Sliding 14 mm along a 4 mm ground rod between two walls 39 mm apart, this part tows a light probe. From the rod's axis and the right face: two 4 x 6 x 5 mm bushes run on the rod; 11.5 mm above, an M4 feed screw drives a barrel nut, 6 mm across and 8.5 long, lying crosswise 4.5 from the face and free to float across the screw; a 2 mm pin there, 2.4 mm forward, stands up through a guide plate 17.5 above the rod to stop rolling. The probe's leaf spring, 7.6 wide and 0.3 thick, is clamped over 4.25 mm from below, its end 1.26 from the face and 12.0 below the rod, sloping down 1.67° away from the face, and must sit square. Above 7.5 mm, a coupling comes within 10 mm of the face at the left stop. Pull is 1 N; 2,000 a year.

Holes on two axes and one slanted face have to agree with each other, so the part is milled from 6061-T6.

The body is 25 mm long, which is what 39 mm less 14 mm of travel leaves, and puts the bushes as far apart as possible. It is 8.5 mm wide and 9 high round a 6 mm bore. The tower above is 9 mm long and misses the coupling by 1 mm; it ends 0.3 mm under the guide plate.

The nut lies in a cross slot 6.05 mm wide and 6.5 high: close along the screw, loose across it. The screw passes through a 4.8 mm hole. The pin is pressed into a 1.98 mm hole.

The foot's seat is cut at 1.67° in slanted jaws and ends at a shoulder, against which the leaf butts to sit square. Two M1.6 threads hold it. The inside corners have a 2.5 mm radius for the cutter.

CAD program (build123d, mm):

```python
"""Carriage."""

from math import asin, degrees
from build123d import *

PROUD = 1.4  # the stylus below the sole, off the work
MARKS_X = (-30, -18.5, -16)
SKID_X = -20.5
STROKE = 12.5
OVERRUN = 0.75
LEFT_END = MARKS_X[0] - SKID_X - OVERRUN
RIGHT_END = LEFT_END + STROKE + 2 * OVERRUN
PICKUP_H = 6.8
GUIDE_H = 16.5
FEED_H = 28
FRAME_TOP = 34
FRAME_X = 36
FRAME_WALL = 4
MOTOR_X = -11
M16_HOLE = (1.25, 4.8, 1.6, 3.8)
GUIDE_BUSH = (4, 6, 5)
NUT_SLOT = (6.5, 6.05)
FEED_HOLE = 4.8
DOWEL_UNDER = 0.02
CARRIAGE_X = FRAME_X - FRAME_WALL - RIGHT_END  # its right face
CARRIAGE_L = CARRIAGE_X + LEFT_END - MOTOR_X - FRAME_WALL
CARRIAGE_W, CARRIAGE_H, TOWER_L, FOOT_L, CARRIAGE_R = 8.5, 9, 9, 5.5, 2.5
PIN_Y = -2.4
PIN_D = 2
STYLUS_OUT = 0.2
SUPPORT_END = 35
LEAF_T = 0.3
LEAF_Z = -2.5
CLAMP_L = 4.25
LEAF_SCREW_Y = 1.9
LEAF_END = CARRIAGE_X - SKID_X - FOOT_L + CLAMP_L  # the leaf's ends butt on shoulders, which square the pickup
LEAF_SCREWS_X = (SUPPORT_END + CLAMP_L / 2, LEAF_END - CLAMP_L / 2)
TOWER_Z, FOOT_Z = FRAME_TOP - 0.3 - GUIDE_H, PICKUP_H + LEAF_Z - 0.6 - GUIDE_H  # the carriage's ends, from the guide
HINGE = Pos(sum(LEAF_SCREWS_X) / 2, 0, LEAF_Z - LEAF_T / 2)
HANG = degrees(asin((PROUD - STYLUS_OUT) / HINGE.position.X))
HANGING = Pos(SKID_X, 0, PICKUP_H) * HINGE * Rot(0, -HANG, 0) * HINGE.inverse()
LEAF_SEAT = Pos(-CARRIAGE_X, 0, -GUIDE_H) * HANGING * Pos(LEAF_END, 0, LEAF_Z)  # on the carriage
CUT = Mode.SUBTRACT


def turned(points, axis=Axis.Z):
    """A solid of revolution from (radius, length) points."""
    with BuildPart() as part:
        with BuildSketch(Plane.XZ):
            Polygon(*(p if axis == Axis.Z else p[::-1] for p in points), align=None)
        revolve(axis=axis)
    return part.part


def drilled(d, depth, tap=0, tap_depth=0):
    """The room of a blind hole along -z with its drill point; a thread is plain at its major diameter."""
    mouth = [(tap / 2, 0), (tap / 2, -tap_depth), (d / 2, -tap_depth)] if tap else [(d / 2, 0)]
    return turned([(0, 0), *mouth, (d / 2, -depth), (0, -depth - 0.3 * d)])


def carriage_outline():
    """Seen from the front, from the guide's axis at the right face."""
    half, top, foot = CARRIAGE_H / 2, TOWER_Z, FOOT_Z
    with BuildSketch() as outline:
        Polygon((0, foot), (0, top), (-TOWER_L, top), (-TOWER_L, half), (-CARRIAGE_L, half), (-CARRIAGE_L, -half), (-FOOT_L, -half), (-FOOT_L, foot), align=None)
        fillet([v for v in outline.vertices() if abs(abs(v.Y) - half) < 0.01 and v.X > -CARRIAGE_L + 1], CARRIAGE_R)
        with Locations((-TOWER_L / 2, FEED_H - GUIDE_H)):
            SlotOverall(*NUT_SLOT, rotation=90, mode=CUT)
    return outline.sketch


with BuildPart() as carriage:
    extrude(Plane.XZ * carriage_outline(), CARRIAGE_W / 2, both=True)
    with BuildSketch(Plane.YZ):
        Circle(GUIDE_BUSH[1] / 2)
        with Locations((0, FEED_H - GUIDE_H)):
            Circle(FEED_HOLE / 2)
    extrude(amount=-CARRIAGE_L, mode=CUT)
    with Locations((-TOWER_L / 2, PIN_Y, TOWER_Z)):
        Hole((PIN_D - DOWEL_UNDER) / 2, TOWER_Z + GUIDE_H - FEED_H)
    with Locations(LEAF_SEAT):  # the leaf's slanted seat, up to its shoulder
        Box(2 * CLAMP_L, CARRIAGE_W, 2, align=(Align.MAX, Align.CENTER, Align.MAX), mode=CUT)
    with Locations(LEAF_SEAT * Pos(-CLAMP_L / 2, 0) * Rot(180, 0, 0)), GridLocations(0, 2 * LEAF_SCREW_Y, 1, 2):
        add(drilled(*M16_HOLE), mode=CUT)

result = carriage.part
```
